Twelve of these blades form the aperture of an enlarger lens, so we need 12,000 a year. Sizes are in mm from the lens's axis.

Each blade turns on a pin in a fixed plate at radius 17.7. A second pin, on its opposite face, starts at the same radius, 126° further round, and is driven by a slotted ring. Over the full range the blade swings 39° inward. Together the blades must leave a round opening 25 across at the start and about 3.5 across at the end.

They enter through a 39.4 bore, lie 30° apart in a chamber 0.9 high, and slide over each other dry. The pins have a 0.9 tail and a riveted head 1.25 to 1.39 across and 0.07 thick; no head may catch the next blade. The stops near the small end should not crowd together.

With blades every 30°, up to seven lie over each other, and they must flex to tuck under their neighbours. I therefore use spring steel strip 0.06 mm thick, so that seven take 0.42 mm of the 0.9 mm chamber.

The blade is a crescent 7 mm wide with an inner radius of 12.5 mm, which forms the 25 mm opening. A swing of 39° moves the arc's centre by 2 × 17.7 × sin 19.5° = 11.8 mm. A plain arc would then leave only 1.4 mm open. A square notch with its corner at radius 14.3 mm leaves about 3.5 mm, and it spreads the small stops. Its corners are rounded to 1 mm.

Round each 0.9 mm pin hole, a dimple 0.07 mm deep sinks the rivet head flush. The two dimples face opposite ways.

At this number, a die that dimples, pierces and blanks pays. Polishing removes the burr, and the blades are blackened.

CAD program (CadQuery, mm):

```python
"""Iris blade."""

from math import atan2, cos, degrees, hypot, radians, sin
import cadquery as cq

BLADE_T = 0.06
BLADE_W = 7
BLADE_ARC = 118
STOP_R = 12.5
PIVOT_R = 17.7
PIN_SPAN = 126
VEE_R, VEE_ANGLE, VEE_ROUND = 14.3, 8, 1  # the corner of the square notch
TAIL_D, HEAD_D, HEAD_T = 0.9, 1.25, 0.07  # the rivet heads lie flush in dimples, so that the blades slide over them


def polar(r, angle, z=0):
    return r * cos(radians(angle)), r * sin(radians(angle)), z


def blade_blank():
    end = BLADE_ARC / 2
    mid_r = STOP_R + BLADE_W / 2
    tip_r = hypot(mid_r, BLADE_W / 2)
    tip = end + degrees(atan2(BLADE_W / 2, mid_r))
    vee = polar(VEE_R, VEE_ANGLE)
    notch = (
        cq.Workplane("XY", origin=vee)
        .transformed(rotate=(0, 0, VEE_ANGLE + 135))
        .rect(BLADE_W, BLADE_W, centered=False)
        .extrude(BLADE_T)
    )
    return (
        cq.Workplane("XY")
        .moveTo(*polar(STOP_R, -end)[:2])
        .threePointArc(polar(tip_r, -tip), polar(STOP_R + BLADE_W, -end))
        .threePointArc(polar(STOP_R + BLADE_W, 0), polar(STOP_R + BLADE_W, end))
        .threePointArc(polar(tip_r, tip), polar(STOP_R, end))
        .threePointArc(polar(STOP_R, 0), polar(STOP_R, -end))
        .close()
        .extrude(BLADE_T)
        .cut(notch)
        .edges("|Z")
        .sort(lambda e: (e.Center() - cq.Vector(*vee)).Length)[:3]
        .fillet(VEE_ROUND)
    )


def head(point, side):
    return cq.Workplane(
        obj=cq.Solid.makeCone(
            HEAD_D / 2 + HEAD_T, HEAD_D / 2, HEAD_T, cq.Vector(*point), cq.Vector(0, 0, side)
        )
    )


pivot, driven = polar(PIVOT_R, -PIN_SPAN / 2), polar(PIVOT_R, PIN_SPAN / 2, BLADE_T)
blade = blade_blank()
for pin, side in ((pivot, -1), (driven, 1)):  # a pierced dimple toward each pin
    x, y, z = pin
    blade = (
        blade.union(head(pin, side))
        .cut(head((x, y, z - side * BLADE_T), side))
        .cut(cq.Workplane("XY", origin=pin).circle(TAIL_D / 2).extrude(BLADE_T + HEAD_T, both=True))
    )

result = blade
```
